On an underwater vehicle's frame a thruster's bracket hooks over the upper of two 4 mm rods, and this piece is the other half of the clamp. It must stay on the rods when the thruster is taken off, and also fill the 42 mm between two frame parts as a spacer. With y up and z inboard from the thruster's face, the rods run at y ±6.75, z 9; the hull begins at z 14. The bracket occupies z 0 to 6, and everything inboard of that above y 7.25. It leaves a notch 12.3 mm wide below y -5.25 and holds an M3 nut on a vertical line at z 3.3, for a 30 mm screw from below, tightened to 200 N. Both rods must be gripped. It works in pool and sea water, 200 a year.

One screw has to squeeze two rods, so the piece must flex in one place and be stiff elsewhere. Nylon is tough enough for that, and powder printing forms the slit eye without a tool.

The body fills z 6 to 13.4 and is 42 mm long. The lower rod runs in an eye, which keeps the piece on the frame. A 1 mm slit opens the eye toward the thruster, so the part below it acts as a jaw. The upper rod lies in a seat 1.5 mm deep; the top face stops 1 mm short of the bracket, so the grip isn't lost on touching faces.

A tongue, 12 mm wide and 6.75 mm thick, reaches into the notch for the screw. At its root it bends with 200 x 2.7 / (12 x 6.75² / 6) = 6 MPa, which is low for nylon. The weak place is the 2.4 mm wall behind the eye, where the piece flexes. If the rod were too loose to stop the jaw, the screw would bend this wall with 200 x 8.9 / (42 x 2.4² / 6) = 44 MPa, close to the 48 MPa or so at which printed nylon 12 breaks. The eye must therefore close on the rod well before the screw is fully tight; this fit is still to be tried on the first prints.

CAD program (CadQuery, mm):

```python
"""Drive keeper."""

import cadquery as cq

ROD_D = 4
ROD_X = 45
ROD_Z = 6.75
BRACKET_WEB = 6
BRACKET_INNER_X = 40.6
BRACKET_R = 1.5
BRACKET_LEAD = 0.6
BRACKET_HOLE = 3.4
DRIVE_BRACKET_LENGTH = 42
KEEPER_LOW, KEEPER_GAP, KEEPER_PLAY = -14, 1, 0.3  # the keeper lies between the rods and round the lower one; its gaps stay open when it grips
TONGUE_W = 12
KEEPER_SCREW = 3.3
THRUSTER_X = 96
BLOCK_X = 42
BRACKET_DEPTH, BRACKET_ROD = THRUSTER_X - BLOCK_X - BRACKET_INNER_X, THRUSTER_X - BLOCK_X - ROD_X
TONGUE_TOP = -ROD_Z - KEEPER_GAP / 2


def keeper_seat():
    """Under the keeper's tongue, where the screw's head bears; z points down."""
    return cq.Workplane("XZ", origin=(0, KEEPER_LOW, KEEPER_SCREW))


length = DRIVE_BRACKET_LENGTH

piece = (
    cq.Workplane("XY")
    .box(
        length,
        ROD_Z - KEEPER_GAP / 2 - KEEPER_LOW,
        BRACKET_DEPTH - BRACKET_WEB,
        centered=(True, False, False),
    )
    .translate((0, KEEPER_LOW, BRACKET_WEB))
    .edges("|X and <Y and >Z")
    .fillet(BRACKET_R)
)
rods = (
    cq.Workplane("YZ")
    .pushPoints([(-ROD_Z, BRACKET_ROD), (ROD_Z, BRACKET_ROD)])
    .circle(ROD_D / 2)
    .extrude(length / 2, both=True)
)
gap = (
    cq.Workplane("YZ")
    .center(-ROD_Z, BRACKET_ROD - BRACKET_DEPTH / 2)
    .rect(KEEPER_GAP, BRACKET_DEPTH)
    .extrude(length / 2, both=True)
)
tongue = (
    cq.Workplane("XZ", origin=(0, KEEPER_LOW, 0))
    .center(0, (BRACKET_WEB + KEEPER_PLAY) / 2)
    .rect(TONGUE_W, BRACKET_WEB - KEEPER_PLAY)
    .extrude(KEEPER_LOW - TONGUE_TOP)
    .edges("|Y and <Z")
    .chamfer(2 * BRACKET_LEAD)
)
screw = keeper_seat().circle(BRACKET_HOLE / 2).extrude(KEEPER_LOW - TONGUE_TOP)

result = piece.cut(rods).cut(gap).union(tongue).cut(screw)
```
